We need 1,200 of these a year: the joint between a drone's arm tube and its hub. Take as datum the point where the arm's axis, rising 7 degrees outward, meets the upright face of the hub bracket. The tube is 25 mm outside, and its leads pass through the root. A 5 mm pin lies 2 mm out along the axis and 22 mm below it, between cheeks 28 mm apart; on each side a polyurethane washer, 12 by 8 by 2 mm, must be squeezed to 1.5 mm. Between the cheeks, the bracket's face is open from 11 mm below the pin to 28 mm above it. The rotor lifts 50 N at 410 mm, which the bracket's face takes 28 to 35 mm above the pin. A hand lever's lip, 20 mm from an upright axis 16 mm inboard of the datum, locks the arm from 17 to 21 mm above it. Unlocked, the arm folds down 90 degrees and rests on the bracket. It works outdoors, in spray.

The rotor's 20 N m becomes up to 730 N at the pin. Spread over an eye more than 26 mm long, that is under 6 MPa, which glass-filled nylon bears. At 1,200 a year the many faces are worth a mould.

A 31 mm sleeve, 44 mm long, holds the tube. Its seat is moulded with draft and then milled to 25.1 mm over 39 mm of length. A slit and two M3 screws clamp it, and a rivet keeps the tube from turning. A bore of about 21 mm behind the seat passes the leads.

The end face leans 7 degrees from square to the axis, so it stands flat on the bracket. The tail is 25 mm wide, which leaves 1.5 mm on each side for the squeezed washers. On top, a 16 mm wide lug has a face curved about the lever's axis, so the lip slides round it evenly. A 16 mm wide heel lies flat on the bracket when the arm is folded.

The part in build123d (millimetres):

```python
"""Root socket. The pin's eye is cored small, then drilled and reamed."""

import math
from build123d import *

DECK = 520                          # top of the top plate above the floor
ROOT_R, ROOT_Z = 160, 505           # where an arm's axis leaves the hub
CLEAR_M3 = 3.4
DRAFT = 1
TILT = 7
PIN_AT = (2, -22)                   # in the arm: along, up
PIN_D = 5
TAIL_R, TAIL_HALF = 6, 13.9
BRAKE_BORE = 8
BRAKE_GAP = 1.5
HEEL_L, HEEL_HALF = 17.5, 8         # from the pin; the folded arm lies on it
WINDOW_HALF = 14
LEVER_R = 144
LEVER_SKIRT = (2.2, 9.5)
LUG_T = 4.1
LUG_TOP = 526
LUG_HALF = 8
FLANGE_L, FLANGE_HALF, FLANGE_SIDE = 7, 16.5, 6     # the socket's collar under the lug
TUBE_SEAT = 25.1
SOCKET_RIVET = 15
RIVET_LEAN = 60
RIVET_HOLE = 3.3
SLEEVE_D, SOCKET_L, SOCKET_END = 31, 44, 5
CLAMP_Z = -18.5
CLAMP_LOW = -22.5
CLAMP_HALF = 3.75
NUT_TRAP, NUT_SINK, NUT_RIB = 5.8, 1.6, 1.5             # across flats, depth, rib; they keep the clamps' nuts from turning
SOCKET_SCREWS, SOCKET_SLIT, SOCKET_LUG = (27.5, 38.5), 20, 22
CUT = Mode.SUBTRACT


def sin(a):
    return math.sin(math.radians(a))


def cos(a):
    return math.cos(math.radians(a))


def tan(a):
    return math.tan(math.radians(a))


def swung(point, angle):
    return point[0] * cos(angle) - point[1] * sin(angle), point[0] * sin(angle) + point[1] * cos(angle)


HINGE_X, HINGE_DZ = swung(PIN_AT, TILT)
HEEL_START = (TAIL_R * cos(TILT) - HINGE_X) / sin(TILT)


def outline(points, plane=Plane.XY, radius=0):
    clockwise = sum(a[0] * b[1] - a[1] * b[0] for a, b in zip(points, [*points[1:], points[0]])) < 0
    with BuildSketch(plane) as sketch:
        Polygon(*(reversed(points) if clockwise else points), align=None)
        if radius:
            fillet(sketch.vertices(), radius)
    return sketch.sketch


def discs(points, d, plane=Plane.XY):
    with BuildSketch(plane) as sketch:
        with Locations(*points):
            Circle(d / 2)
    return sketch.sketch


def oblong(length, width, radius, plane=Plane.XY, at=(0, 0)):
    with BuildSketch(plane) as sketch:
        with Locations(at):
            RectangleRounded(length, width, radius) if radius else Rectangle(length, width)
    return sketch.sketch


def across(x):
    return Plane.YZ.offset(x)


def lathe(section, plane=Plane.XY, mode=Mode.ADD):
    """Revolves a half section of (radius, height) about the plane's normal."""
    side = Plane(plane.origin, x_dir=plane.x_dir, z_dir=-plane.y_dir)
    revolve(outline(section, side), Axis(plane.origin, plane.z_dir), mode=mode)


def peg(d, start, end, mode=Mode.ADD, taper=0):
    way = Vector(end) - Vector(start)
    extrude(discs([(0, 0)], d, Plane(start, z_dir=way)), amount=way.length, taper=taper, mode=mode)


def slit_wedge(start, end):
    """A clamp's slit, widening toward the mouth for its core."""
    return outline([(start, -0.55), (end, -0.55 - abs(end - start) * tan(0.6)), (end, 0.55 + abs(end - start) * tan(0.6)), (start, 0.55)])


RIVET_WAY = Vector(0, sin(RIVET_LEAN), -cos(RIVET_LEAN))


def rivet_seat(x):
    return Vector(x, 0, 0) + RIVET_WAY * SLEEVE_D / 2


def nut_ribs(screws):
    return [x + side * (NUT_TRAP + NUT_RIB) / 2 for x in screws for side in (1, -1)]


def socket_bore(moulded):
    """Half section of the root socket's bore; it is moulded with draft, and milled true."""
    r = TUBE_SEAT / 2
    wall = [(r - 0.65, SOCKET_END), (r - 0.15, SOCKET_L - 0.65)] if moulded else [(r, SOCKET_END), (r, SOCKET_L - 0.5)]
    return [(0, -4), (10.4, -4), (10.6, SOCKET_END), *wall, (r + 0.5, SOCKET_L), (0, SOCKET_L)]


STOP_FACE = Plane((0, 0, 0), x_dir=(0, 1, 0), z_dir=(cos(TILT), 0, -sin(TILT)))      # it stands upright on the bracket


def upright(points):
    """Points of the open arm's side view, given level and plumb from the root."""
    return outline([swung(p, -TILT) for p in points], Plane.XZ)


def socket_collar():
    """The faceted collar at the root, and on it the lug, whose face is round about the lever's pivot."""
    top, lug, pivot = DECK + LEVER_SKIRT[0] - 0.4 - ROOT_Z, LUG_TOP - ROOT_Z, LEVER_R - ROOT_R
    with BuildPart() as collar:
        extrude(upright([(-2, top - 2), (LUG_T + 2, top - 2), (LUG_T + 2, lug), (-2, lug)]), amount=LUG_HALF, taper=0.6, both=True)
        ends = [swung((pivot, z), -TILT) for z in (0, lug)]
        peg(2 * (LUG_T - pivot), *[(x, 0, z) for x, z in ends], Mode.INTERSECT)
        extrude(upright([(-2, 0), (FLANGE_L, 0), (FLANGE_L, top), (-2, top)]), amount=FLANGE_HALF, taper=0.6, both=True)
        for side in (1, -1):
            facet = [(side * (LUG_HALF + 0.5), top), (side * FLANGE_HALF, top), (side * FLANGE_HALF, FLANGE_SIDE)]
            extrude(outline(facet, STOP_FACE), amount=FLANGE_L, both=True, mode=CUT)
    return collar.part


moulded = False

x, z = PIN_AT
heel, under = x + HEEL_L, z - TAIL_R
with BuildPart() as socket:
    peg(SLEEVE_D, (-4, 0, 0), (SOCKET_L, 0, 0))
    add(socket_collar())
    split(bisect_by=STOP_FACE)
    extrude(discs([PIN_AT], 2 * TAIL_R, Plane.XZ), amount=WINDOW_HALF - BRAKE_GAP, taper=0.6, both=True)
    extrude(discs([PIN_AT], BRAKE_BORE + 0.2, Plane.XZ), amount=TAIL_HALF, both=True)
    web = [(x, -13), (x, under + 1), (heel, under + 1), (SOCKET_LUG + 2, CLAMP_LOW), (SOCKET_LUG + 2, -13)]
    extrude(outline(web, Plane.XZ), amount=2.2, both=True)
    sole = [(x + 1, under), (x + HEEL_START, under), (heel, under - (HEEL_L - HEEL_START) * tan(TILT)), (heel, under + 2.6), (x + 1, under + 2.6)]
    extrude(outline(sole, Plane.XZ), amount=HEEL_HALF, taper=0.55, both=True)
    extrude(oblong(3.4, 12, 0, Plane.XZ, (x, z + 8)), amount=10, taper=DRAFT, both=True)
    extrude(outline([(SOCKET_LUG, -13), (SOCKET_LUG, CLAMP_LOW), (SOCKET_L, CLAMP_LOW), (SOCKET_L, -13)], Plane.XZ), amount=CLAMP_HALF, taper=DRAFT, both=True)
    for along in nut_ribs(SOCKET_SCREWS):
        extrude(oblong(NUT_RIB, 8, 0, Plane.XZ, (along, CLAMP_Z + 0.5)), amount=CLAMP_HALF + NUT_SINK, taper=DRAFT)
    lathe(socket_bore(moulded), across(0), CUT)
    extrude(slit_wedge(SOCKET_SLIT, SOCKET_L), amount=-30, mode=CUT)
    for side in (1, -1):
        peg(PIN_D - 0.5 if moulded else PIN_D, (x, side * TAIL_HALF, z), (x, 0, z), CUT, taper=0.5 if moulded else 0)
        peg(PIN_D + 0.8, (x, side * TAIL_HALF, z), (x, side * (TAIL_HALF - 0.7), z), CUT, taper=45)
    extrude(discs([(s, CLAMP_Z) for s in SOCKET_SCREWS], CLEAR_M3, Plane.XZ), amount=CLAMP_HALF, both=True, mode=CUT)
    if not moulded:
        peg(RIVET_HOLE, (SOCKET_RIVET, 0, 0), rivet_seat(SOCKET_RIVET), CUT)

result = socket.part
```
